- The part between a field robot's chassis and its instrument box; ten a year.
- Datum: x across and y along from the robot's middle, z above the ground.
- Below: eight M3 pillars, tops at z = 126, at x = ±50, y = ±25 and ±175. The chassis under it reaches z = 101 and y = ±185.
- Above: the box stands on four M3 feet at x = ±37.5, y = -140 and 120.
- Front: a scanner shelf hangs on two M3 screws along y at x = ±15, z = 117, against a face at y = -190.
- Cables with plugs rise at x = 0, y = -40, through a grommet that needs a 24 mm hole.
- Loads: a box of about 2.3 kg, 1 kg of instruments bolted on at places not yet known, and a 150 N push down at x = 13, y = 115.
- Outdoors, dusty.

The push decides the thickness. Nearly all of it enters at the rear feet, between pillars 150 mm apart: 150 x 95 x 55 / 150 = 5.2 N m. The weakest section is the hole row at y = 115, where nine 4 mm holes leave 84 of 120 mm. There 4.95 N m on 56 mm³ gives about 90 MPa. 5052-H32 yields near 195, so 2 mm sheet will do.

The plate is 380 x 120 mm, laser-cut, with a 26 mm lip bent down at each end. The front lip is the shelf's face at y = -190. Both lips end at z = 102 and clear the chassis walls by 3 mm.

Instruments come at unknown places, so the plate has 4 mm holes at 10 mm pitch and the lips have two rows. The pillar screws use the same grid. Grid holes that would leave less than 2 mm beside a foot or the grommet are left out.

CAD program (FreeCAD, mm):

```python
"""Deck."""

import math
import FreeCAD as App
import Part
from FreeCAD import Vector

SHEET, BEND_R, GRID, GRID_D = 2, 2, 10, 4
SECTION_TOP = 101
CORNER_R = 5
PILLAR_L = 25
DECK_L, DECK_W, DECK_LIP = 380, 120, 26
DECK_Z = SECTION_TOP + PILLAR_L + SHEET
LIP_ROWS = (DECK_Z - 11, DECK_Z - 11 - GRID)
HARNESS_Y = -40
HARNESS_D = 24
PROFILE = 15
BOX_W = 90
RAIL_X = (BOX_W - PROFILE) / 2
FEET = [(x, y) for x in (-RAIL_X, RAIL_X) for y in (-140, 120)]


def span(half, pitch=GRID):
    """Evenly spaced values from -half to half."""
    return [-half + k * pitch for k in range(round(2 * half / pitch) + 1)]


def clear_of(grid, special):
    """The special holes, and the grid holes that leave a web beside them."""
    return special + [(u, v, GRID_D) for u, v in grid if all(math.hypot(u - a, v - b) > (d + GRID_D) / 2 + SHEET for a, b, d in special)]


def block(inset):
    """A block as wide as the deck, inset at its top and ends, with its two bends rounded."""
    length, top = DECK_L - 2 * inset, DECK_Z - inset
    box = Part.makeBox(DECK_W, length, DECK_LIP - inset, Vector(-DECK_W / 2, -length / 2, DECK_Z - DECK_LIP))
    bends = [e for e in box.Edges if e.CenterOfMass.z > top - 0.1 and abs(e.CenterOfMass.y) > 1]
    return box.makeFillet(BEND_R + SHEET - inset, bends)


DECK_HOLES = clear_of([(x, y) for x in span(50) for y in span(175)], [(0, HARNESS_Y, HARNESS_D)] + [(x, y, GRID_D) for x, y in FEET])
DECK_LIP_HOLES = [(x, z, GRID_D) for x in span(45) for z in LIP_ROWS]

deck = block(0).cut(block(SHEET))
corners = [e for e in deck.Edges if abs(e.CenterOfMass.x) > DECK_W / 2 - 0.1 and e.CenterOfMass.z < DECK_Z - DECK_LIP + 0.1]
deck = deck.makeFillet(CORNER_R, corners)
deck = deck.cut([Part.makeCylinder(d / 2, 4 * SHEET, Vector(x, y, DECK_Z - 2 * SHEET)) for x, y, d in DECK_HOLES])
deck = deck.cut([Part.makeCylinder(d / 2, 2 * DECK_L, Vector(x, -DECK_L, z), Vector(0, 1, 0)) for x, z, d in DECK_LIP_HOLES])

result = deck
Part.show(result)
```
